A small car's motor must rock on a pin, so that closing a lid tightens its drive belt. This part carries the motor. Datum: the pin's axis, and y 0 at the motor's face; x right, z up, seen along +y.

- Pin: 2 mm, between lugs whose inner faces are at y −6.9 and 2.7.
- Motor axis: x 4, z 15.5. Can 24.4 mm across, running toward −y; 6.4 mm boss; two M2.5 holes at 8.5 mm above and below the axis.
- Belt: pulls the motor toward +x and 19 degrees downward with 5 N, at y 8.1, 10.7 or 13.3.
- Lid's cam: 2.2 mm radius, 4 mm wide, centred at x −15, y 1.25, z 15.7 when shut. It turns with the lid about a hinge at x −15, z 20, whose knuckle is 8.8 mm across. It bears from above and must stay 10 degrees past dead centre.
- Lid open: the part rocks up to 10 degrees clockwise. The lid's side wall is then turned in under the hinge, down to z 15.1 at x −15.4.
- Room: wall at x −17.5, floor at z −3.7, lid at z 31.8.
- 20 a year.

The belt turns the cradle about its pin with 5 N x 16 mm = 80 N mm. The cam holds it at a lever of about 12 mm, so it presses with only 6.7 N. Printed PA12 is enough, and it joins plate, saddle and lever in one piece.

The motor screws to a 2.5 mm plate with a 6.6 mm hole for its boss. The belt pulls up to 13.3 mm from the motor's face and would twist that plate. A saddle therefore reaches 6.7 mm back under the can, and the pivot boss runs the full 9.2 mm between the lugs, with 0.4 mm of end play.

The lever's upper face slopes by 10 degrees where the cam rests. The belt's pull then keeps the cam past dead centre, and so keeps the lid shut. With the lid open, the lever's end comes to rest on the lid's side wall, under the hinge, after about 7 degrees, within the 10 allowed.

The pivot hole is 2.2 mm, free on the 2 mm pin. The screw holes are 2.8 mm.

The model, in OpenSCAD:

```openscad
// Cradle, in the car's coordinates: the pin's axis is at x -34, z 50.5, and the motor's face at y 29.

$fn = 96;

GAP = 0.2;  // round printed pieces
HINGE = [-49, 70.5];
CAM_THROW = 4.3;
CAM_R = 2.2;
CAM_LOCK = 10;  // the cam ends this many degrees past dead centre
MOTOR = [-30, 66];
MOTOR_D = 24.4;
MOTOR_FACE_Y = 29;
MOTOR_HOLES = 17;
MOTOR_BOSS_D = 6.4;
CRADLE_PIVOT = [-34, 50.5];
CRADLE_T = 2.5;
CRADLE_BOSS_Y = [22.3, 31.5];
PIN_D = 2;
PIN_PLAY = 0.2;
eps = 0.01;

plate = [MOTOR_FACE_Y, MOTOR_FACE_Y + CRADLE_T];

function pad_at(run) = [
    HINGE[0] + CAM_R * sin(CAM_LOCK) + run * cos(CAM_LOCK),
    HINGE[1] - CAM_THROW - CAM_R * cos(CAM_LOCK) + run * sin(CAM_LOCK)
];

function unit(v) = v / norm(v);

// The centre of a fillet of radius r in the corner p between a and b.
function fillet_centre(a, p, b, r) =
    let (u = unit(a - p), v = unit(b - p))
    p + r * (u + v) / abs(cross(u, v));

// Two circles and the tangents between them.
module lever(a, ra, b, rb) {
    hull() {
        translate(a) circle(ra);
        translate(b) circle(rb);
    }
}

// The lever that the lid's cam presses.
module cam_lever() {
    tip = pad_at(-2.6);
    top = pad_at(12);
    root = CRADLE_PIVOT + [0, 2];
    heel = [tip[0], pad_at(0)[1] - 3.5];
    tip_centre = fillet_centre(heel, tip, top, 0.5);
    heel_centre = fillet_centre(root, heel, tip, 1);
    hull() {
        translate(tip_centre) circle(0.5);
        translate(heel_centre) circle(1);
        polygon([tip_centre, top, root]);
    }
}

// Extrudes a profile of (x, z) along y.
module pad(start, end) {
    translate([0, start, 0])
        rotate([90, 0, 0])
            mirror([0, 0, 1])
                linear_extrude(end - start) children();
}

// A round boss or hole along y.
module rod(centre, d, start, end) {
    pad(start, end) translate(centre) circle(d = d);
}

// A hole along y from its mouth at start, with a lead-in chamfer.
module bore(centre, d, start, end, lead = 0.3) {
    translate([centre[0], start, centre[1]])
        rotate([-90, 0, 0]) {
            translate([0, 0, -eps])
                cylinder(h = end - start + 2 * eps, d = d);
            translate([0, 0, -eps])
                cylinder(h = lead + eps, r1 = d / 2 + lead + eps, r2 = d / 2);
        }
}

// The saddle braces the plate.
module saddle() {
    difference() {
        pad(CRADLE_BOSS_Y[0], MOTOR_FACE_Y + eps)
            lever(MOTOR, 10, CRADLE_PIVOT, 2.5);
        rod(MOTOR, MOTOR_D + GAP, CRADLE_BOSS_Y[0] - eps, MOTOR_FACE_Y + 2 * eps);
    }
}

difference() {
    union() {
        pad(plate[0], plate[1]) {
            lever(MOTOR, MOTOR_D / 2 + 0.2, CRADLE_PIVOT, 2.7);
            cam_lever();
        }
        saddle();
        rod(CRADLE_PIVOT, 5.3, CRADLE_BOSS_Y[0], CRADLE_BOSS_Y[1]);
    }
    bore(CRADLE_PIVOT, PIN_D + PIN_PLAY, CRADLE_BOSS_Y[0], CRADLE_BOSS_Y[1]);
    bore(MOTOR, MOTOR_BOSS_D + GAP, plate[0], plate[1]);
    for (side = [1, -1])
        rod(MOTOR + [0, side * MOTOR_HOLES / 2], 2.8, plate[0] - eps, plate[1] + eps);
}
```
